The greased screw of a tilt drive retracts into a steel guard tube. The tube's upper end is open and slopes upward at 28 to 44 degrees, so it would collect water and cement dust. Design its closure.

- Tube: 60 mm outside, 56 mm inside, end cut square.
- The screw's end comes to within 12 mm of the tube's mouth.
- It must stay on through years of vibration and knocks in transport, and need not open: the whole guard comes off at its other end for service.
- No pressure and no working load.
- It stands near the operator, so no edge may stick out past the tube.
- Quantity: 40 a year.

Since the guard comes off as a whole, the closure can be permanent. A flat disc welded to the tube's end keeps water out better than a push-in plug and cannot shake loose.

The disc is 60 mm in diameter, flush with the tube, so nothing projects to catch a sleeve. It lies wholly outside the mouth and leaves the screw its 12 mm of clearance.

There is no load to size it by. I choose 3 mm S235: somewhat thicker than the tube's 2 mm wall, so that the edge does not burn away in welding and a knock does not dent it. It is laser cut without any holes and plated together with the tube.

The model, in build123d:

```python
"""Tail cap."""

import math
from build123d import *

POINT = 0.3  # length of a 118 degree drill's point, in diameters
tail_d = 60
tail_cap_t = 3


def plan(corners, plane=Plane.XY):
    """A sketch through corners (x, y) or (x, y, radius)."""
    points, stations = [Vector(c[0], c[1]) for c in corners], []
    for k, (point, corner) in enumerate(zip(points, corners)):
        if len(corner) == 2:
            stations.append((point, None, point))
            continue
        a, b = (points[k - 1] - point).normalized(), (points[(k + 1) % len(points)] - point).normalized()
        half = math.acos(a.dot(b)) / 2
        leg = corner[2] / math.tan(half)
        stations.append((point + a * leg, point + (a + b).normalized() * corner[2] * (1 / math.sin(half) - 1), point + b * leg))
    with BuildSketch(plane) as sketch:
        if all(middle is None for _, middle, _ in stations):
            make_face(Wire.make_polygon(points).edges())
        else:
            with BuildLine():
                for (start, middle, end), following in zip(stations, stations[1:] + stations[:1]):
                    if middle is not None:
                        ThreePointArc(start, middle, end)
                    if (following[0] - end).length > 1e-6:
                        Line(end, following[0])
            make_face()
    return sketch.sketch


def spin(profile, axis=Axis.Z, mode=Mode.ADD):
    """Revolves a profile of (radius, height) about an axis."""
    frame = Plane(axis.position, z_dir=axis.direction)
    revolve(plan(profile, Plane(frame.origin, frame.x_dir, -frame.y_dir)), axis, mode=mode)


def drill(holes):
    """Cuts drilled, reamed and tapped holes, each with its drill's point."""
    for hole in holes:
        r, depth = hole["d"] / 2, hole["depth"]
        wide = hole.get("tap", hole.get("ream", hole["d"])) / 2
        reach = hole.get("tap_depth", depth)
        mouth = [(wide, -0.5), (wide, reach)] + [(r, reach)] * (reach < depth) if wide > r else [(r, -0.5)]
        spin([(0, -0.5), *mouth, (r, depth), (0, depth + POINT * hole["d"])], Axis(hole["at"], hole["along"]), Mode.SUBTRACT)


outside = tail_d
bore = 0
length = tail_cap_t
holes = ()

with BuildPart() as piece:
    with BuildSketch():
        Circle(outside / 2)
        if bore:
            Circle(bore / 2, mode=Mode.SUBTRACT)
    extrude(amount=length)
    drill(holes)

result = piece.part
```
